This plate closes a relay socket from below and holds it on a 35 mm rail. Origin: middle of the foot, z up, mm.

- Rail: lips 1 to 1.5 thick, bearing at z 3.6. Hook the -x lip permanently.
- Slider at +x, centred on y -3.55: 14 wide, 3.3 high, travel 2.4 outward. Side tabs 1 wide, z 1.9 to 3.3, 3 long from x 17.8 and 28.15. They must go in from below when 3.3 outward.
- The slider's spring (2.6 across, axis z 2.1, up to 8.2 N) seats at x 29.5; the slider's window edge stops at x 31.1.
- Housing: 27.2 between side walls, 27.8 from x ±15.9 to ±23.7; beyond that, ears leave only y -13.9 to 6.8 at +x and y -6.8 to 13.9 at -x, up to end walls at x ±33.55; ledges at x ±14.7, tops z 7.2, from y ±12.6 outward, 2.1 wide.
- Support strips at z 20.2: x -10.35, -5.05, 1.25 at y ±2.2, ±6.6; x 7.6 at y ±6.6.
- Support terminal carriers at z 16.6 (x ±19.8) and z 4.8 (x ±28.2).
- Strip 4 runs along the -y wall at z 11.2, past a coil strip that rises to its support at x 7.6, y -6.6. Keep 3 of clearance and 4 of creepage between them.
- Relay pull or push 130 N; 250 V, V-0.
- 500,000 a year.

Live strips lie above the plate and an earthed rail may lie below it, so the floor is unbroken between them except for small openings at the hooks and latches. It is 1.2 thick over the rail and moulded in V-0 glass-filled PBT.

Fourteen tapered posts, 2 across at the foot, stand under the contact points. Ribs 11.8 high carry the upper carriers, while the lower ones sit on the floor.

Two hooks, 3 wide, reach 2.0 behind the rail's lip. They take about 78 of the 130 N, since the contacts' centre lies nearer to them. The 1.15 wall behind each sees about 62 MPa if 6 mm of it helps. Windows above let the mould form them without a slide.

The slider's tabs run in grooves, with gaps 3.3 outward of rest for fitting. One lug, 1.6 long, seats the spring on its inner face and stops the slider on its outer one. The grooves need the only slide in the mould.

Four latch arms, 6 wide and 1.3 thick, are too short to bend. Their sloped barbs make the housing's walls give way instead.

The part in build123d (millimetres):

```python
"""Bottom plate."""

from build123d import *

DRAFT = 0.5  # moulded sizes hold at the parting line
WALL = 1.15
PLAY = 0.1
RUN = 0.2  # running clearance
LAND = 0.5  # least step or overlap
END_X, SIDE_Y = 34.7, 14.75
COLUMN_PITCH = 4.4
COLUMNS = [(i - 1.5) * COLUMN_PITCH for i in range(4)]
NC_X = -9.75
NO_X = NC_X + 4.1
COMMON_X = NO_X + 6.3
COIL_X = COMMON_X + 6.35
BAY_PITCH = 7.1
BAYS = [(i - 1.5) * BAY_PITCH for i in range(4)]
UPPER_X = 19.8
STEP_X, STEP_Z = 8.4, 11.8
LOWER_X = UPPER_X + STEP_X
UPPER, LOWER = (UPPER_X, 0), (LOWER_X, STEP_Z)
SHAFT_L, SHAFT_W = 7.8, 6.5
INNER_Y, SHAFT_Y = SIDE_Y - WALL, BAYS[3] + SHAFT_W / 2
TERMINALS = {
    **{1 + i: (-1, LOWER, BAYS[3 - i], NC_X, COLUMNS[3 - i]) for i in range(3)},
    4: (1, LOWER, BAYS[0], NC_X, COLUMNS[0]),
    **{5 + i: (-1, UPPER, BAYS[3 - i], NO_X, COLUMNS[3 - i]) for i in range(4)},
    **{9 + i: (1, UPPER, BAYS[3 - i], COMMON_X, COLUMNS[3 - i]) for i in range(4)},
    13: (1, LOWER, BAYS[2], COIL_X, COLUMNS[3]),
    14: (1, LOWER, BAYS[1], COIL_X, COLUMNS[0]),
}
SEAT_Z = 20.2
HEEL_X = 0.6  # from a relay blade to the middle of its contact's foot
FACING = {n: -1 if row == NC_X else 1 for n, (*_, row, _) in TERMINALS.items()}
SEATS = {n: (row + FACING[n] * HEEL_X, column) for n, (*_, row, column) in TERMINALS.items()}
RAIL_X, RAIL_Z, LIP_SLOT = 17.7, 3.6, 1.6
CATCH_Z = RAIL_Z - LIP_SLOT
HOOK_X, HOOK_HEEL, HOOK_TIP, HOOK_Y, HOOK_W = -15.7, 0.1, 1.1, 6.2, 3
HOOK = [(-RAIL_X, HOOK_HEEL), (HOOK_X, HOOK_TIP), (HOOK_X, HOOK_TIP + LAND), (HOOK_X - LAND, CATCH_Z), (-RAIL_X, CATCH_Z)]
FLOOR_Z = RAIL_Z + 1.2
PLATE_X, PLATE_Y = END_X - WALL - RUN, SHAFT_Y - RUN
POST_D, RIB_T, RIB_Y, KEEL_H, BARRIER_X = 2, 1.1, 8.9, 5.5, 5
LATCH_X, LATCH_W = 14.7, 2.5  # in line with the housing's ledges
LEDGE_Y, LEDGE_Z = 12.4, 7.2  # ledges on the side walls
ARM_W, ARM_T, BARB, BARB_H = 6, 1.3, 0.8, 2.5  # latch arm; reach and height of its barb
SLIDER_Y = BAYS[1]
SLIDER_W = 14
TRAVEL = 2.4
TAB_L, TAB_W, TAB_Z = 3, 1, 1.9
TAB_X = (RAIL_X + PLAY, END_X - WALL - TRAVEL - TAB_L)  # the outer tabs end the travel on the housing's wall
FITTING = TAB_L + 0.3  # before the housing is on, the tabs pass the guide's gaps so far outward
GUIDE_X = TAB_X[1] + FITTING - RUN
LUG_X, LUG_L, LUG_W = 29.5, 1.6, 6


def around(x, y, length, width):
    """The span (x0, x1, y0, y1) of a rectangle about a point."""
    return x - length / 2, x + length / 2, y - width / 2, y + width / 2


def both_ends(*spans):
    return [tuple(end * v for v in span) for span in spans for end in (1, -1)]


def both_sides(*spans):
    return [(x0, x1, side * y0, side * y1) for x0, x1, y0, y1 in spans for side in (1, -1)]


def blocks(spans, z0, z1, mode=Mode.ADD, taper=DRAFT):
    """Sketches rectangles at z0 and extrudes them to z1, narrowing by the draft."""
    plane = Plane.XY.offset(z0)
    with BuildPart(mode=Mode.PRIVATE) as feature:
        for x0, x1, y0, y1 in spans:
            with BuildSketch(plane), Locations(((x0 + x1) / 2, (y0 + y1) / 2)):
                Rectangle(abs(x1 - x0), abs(y1 - y0))
        extrude(amount=abs(z1 - z0), taper=taper)
        if z1 < z0:
            mirror(about=plane, mode=Mode.REPLACE)
    add(feature.part, mode=mode)


HOOK_WINDOWS = both_sides((-RAIL_X, HOOK_X + RUN, HOOK_Y - HOOK_W / 2 - RUN, HOOK_Y + HOOK_W / 2 + RUN))
GUIDE_Y = SLIDER_W / 2 + RUN


def latches(y0, y1, width=LATCH_W):
    return both_ends(*both_sides((LATCH_X - width / 2, LATCH_X + width / 2, y0, y1)))


def guide_grooves():
    # The slider's tabs run in these
    with BuildPart() as part:
        with BuildSketch(Plane.YZ.offset(GUIDE_X + PLAY)), Locations((SLIDER_Y, RAIL_Z)):
            with GridLocations(2 * GUIDE_Y, 0, 2, 1):
                Rectangle(2 * (TAB_W + PLAY), RAIL_Z - TAB_Z + RUN, align=(Align.CENTER, Align.MAX))
        extrude(amount=RAIL_X - GUIDE_X - RUN, taper=DRAFT)
    return part.part


grooves = guide_grooves()
notch_x, notch_y = UPPER_X + SHAFT_L / 2 - RUN, BAYS[2] + SHAFT_W / 2 - RUN  # clears the ears
waist = UPPER_X - SHAFT_L / 2 + RUN
with BuildPart() as part:
    # Floor and two cored feet, with the rail channel between them
    blocks([around(0, 0, 2 * UPPER_X, 2 * (INNER_Y - RUN)),
            *both_ends((waist, notch_x, -PLATE_Y, PLATE_Y), (waist, PLATE_X, -PLATE_Y, notch_y))], FLOOR_Z, 0)
    blocks([(-RAIL_X, RAIL_X, -SIDE_Y, SIDE_Y),
            (WALL - PLATE_X, -RAIL_X - WALL, WALL - notch_y, PLATE_Y - WALL),
            *both_ends((RAIL_X + WALL, notch_x - WALL, notch_y, PLATE_Y - WALL))], 0, RAIL_Z, Mode.SUBTRACT)
    # Fixed hooks, each under a window
    with BuildSketch(Plane.XZ.offset(HOOK_Y), Plane.XZ.offset(-HOOK_Y)):
        Polygon(*HOOK, (-RAIL_X - LAND, CATCH_Z), (-RAIL_X - LAND, HOOK_HEEL), align=None)
    extrude(amount=HOOK_W / 2, both=True)
    blocks(HOOK_WINDOWS, CATCH_Z, FLOOR_Z, Mode.SUBTRACT, 0)
    # Slider guide: channel, grooves, gaps for the tabs, and the lug that seats the spring and stops the slider
    blocks([(0, END_X, SLIDER_Y - GUIDE_Y, SLIDER_Y + GUIDE_Y), (GUIDE_X, END_X, -SIDE_Y, SIDE_Y),
            around(TAB_X[0] + TAB_L / 2 + FITTING, SLIDER_Y, TAB_L + 2 * RUN, 2 * (GUIDE_Y + TAB_W + PLAY))], 0, RAIL_Z, Mode.SUBTRACT)
    add(grooves, mode=Mode.SUBTRACT)
    blocks([around(LUG_X + LUG_L / 2, SLIDER_Y, LUG_L, LUG_W)], RAIL_Z, LAND, taper=0)
    # A post under each contact; ribs bear the upper carriers, keels stiffen the floor, a barrier parts strip 4 from the coil
    with BuildSketch(Plane.XY.offset(FLOOR_Z)), Locations(*SEATS.values()):
        Circle(POST_D / 2)
    extrude(amount=SEAT_Z - FLOOR_Z, taper=DRAFT)
    ribs = [(RAIL_X + RUN, notch_x - PLAY, y - RIB_T / 2, y + RIB_T / 2) for y in (-RIB_Y, 0, RIB_Y)]
    barrier = (BARRIER_X, *ribs[0][1:]), around(SEATS[14][0], (COLUMNS[0] - RIB_Y) / 2, RIB_T, RIB_Y + COLUMNS[0])
    blocks([*both_ends(*ribs), *barrier], FLOOR_Z, FLOOR_Z + STEP_Z)
    blocks(both_sides(around(0, RIB_Y, 2 * UPPER_X, RIB_T)), FLOOR_Z, FLOOR_Z + KEEL_H)
    # Four short latch arms, each barb over a slot in the rim; the housing's side walls spring over them
    blocks(latches(LEDGE_Y, SIDE_Y, LATCH_W + 2 * RUN), 0, FLOOR_Z, Mode.SUBTRACT, 0)
    back, tip, top = LEDGE_Y - ARM_T, LEDGE_Y + BARB, LEDGE_Z + BARB_H
    blocks(latches(back, LEDGE_Y, ARM_W), FLOOR_Z, LEDGE_Z, taper=0)
    with BuildSketch(Plane.YZ.offset(LATCH_X), Plane.YZ.offset(-LATCH_X)):
        Polygon((back, LEDGE_Z), (tip, LEDGE_Z), (tip, LEDGE_Z + LAND), (LEDGE_Y, top), (back, top), align=None)
        mirror(about=Plane.YZ)
    extrude(amount=LATCH_W / 2, both=True)

result = part.part
```
